Each gas spring that helps raise a crawler's camera ends in an eye, 7.8 mm wide with a 6 mm bore, and this part carries that eye beside a lift link. From the eye's mid-plane, the link's near face is 13.5 mm away; the link is 8 mm thick there and has a countersunk hole for an M4 screw. The eye turns as the link swings through 65°, normally under 50 N, but 150 N if the lift is driven onto the spring's end stop. It gets wet and dirty, the spring must come off with hand tools, and we need 80 a year.

Everything here but two flats is round and on one axis, so the stud is turned from 316 bar, which stands the wet without a coating.

- **Pin:** 5.94 mm in diameter, so the 6 mm eye turns freely.
- **Shoulder:** the body steps up to 10 mm at 4 mm from the eye's mid-plane and runs on to the link's face at 13.5 mm.
- **Retention:** a groove of 5 mm diameter on the free side takes an E-clip. Groove and shoulder leave 8 mm for the 7.8 mm eye.
- **Fixing:** an M4 thread in the thick end takes an M4 x 12 screw through the link, with 4 mm of grip.

At the shoulder, 150 N × 4 mm = 600 N mm bends the pin to 29 MPa. At the link the moment is 2,025 N mm. Inside its chamfer the stud's face is 9.2 mm across, and the link's screw hole takes 4.5 mm out of its middle. This ring stays closed all round if the screw clamps with more than 8 × 2,025 × 9.2 / (9.2² + 4.5²) = 1,421 N, which a well-tightened M4 can do.

A stud that is round all over turns with the screw, and no spanner can hold it. So the 10 mm body has two milled flats for an 8 mm spanner, 6 mm long from the shoulder. They end 3.5 mm short of the link, which leaves the face there whole.

The model, in FreeCAD:

```python
"""Spring stud."""

import FreeCAD as App
import Part
from FreeCAD import Vector

PITCH = {2: 0.4, 2.5: 0.45, 3: 0.5, 4: 0.7, 5: 0.8, 6: 1, 8: 1.25, 12: 1.5, 16: 1.5}
RUN = 0.06
UPPER_X = 48
SPRING_X = 34.5
SPRING_PIN = 6
CLEVIS_GAP = 8


def stepped(start, outside, edge=0.5):
    """Half section of a turned piece along z. outside: (diameter, z where it ends), from start on; ends are chamfered by edge."""
    points, z = [], start
    for d, end in outside:
        points, z = points + [(d / 2, z), (d / 2, end)], end
    (r0, z0), (r1, z1) = points[0], points[-1]
    first = [(0, z0), (r0 - edge, z0), (r0, z0 + edge)]
    last = [(r1, z1 - edge), (r1 - edge, z1), (0, z1)]
    points = first + points[1:-1] + last
    return Part.Face(Part.makePolygon([Vector(r, 0, z) for r, z in points + points[:1]]))


def tap(shape, mouth, size, grip):
    """Blind threads for a screw that goes grip deep."""
    pitch = PITCH[size]
    full = round(grip + 1.7 * pitch, 1)
    depth = full + round(1.7 * pitch, 1)
    shape = shape.cut(Part.makeCylinder(size / 2, full, mouth - Vector(0, 0, full)))
    return shape.cut(Part.makeCylinder((size - pitch) / 2, depth, mouth - Vector(0, 0, depth)))


CLIP_GROOVE = (5, 0.75)                                         # DIN 6799
SPANNER_FLATS = (8, 6)                                          # across them, and their length from the shoulder


def make_spring_stud():
    eye, (groove, width) = CLEVIS_GAP / 2, CLIP_GROOVE
    pin = SPRING_PIN - RUN
    top = UPPER_X - SPRING_X
    section = stepped(-eye - 2.5, [(pin, -eye - width), (groove, -eye), (pin, eye), (10, top)], edge=0.4)
    stud = section.revolve(Vector(0, 0, 0), Vector(0, 0, 1), 360)
    stud = tap(stud, Vector(0, 0, top), 4, 4)
    # a spanner on these flats holds the stud while its screw is turned
    across, length = SPANNER_FLATS
    for x in (across / 2, -across / 2 - 2):
        stud = stud.cut(Part.makeBox(2, 10, length, Vector(x, -5, eye)))
    return stud


result = make_spring_stud()
Part.show(result)
```
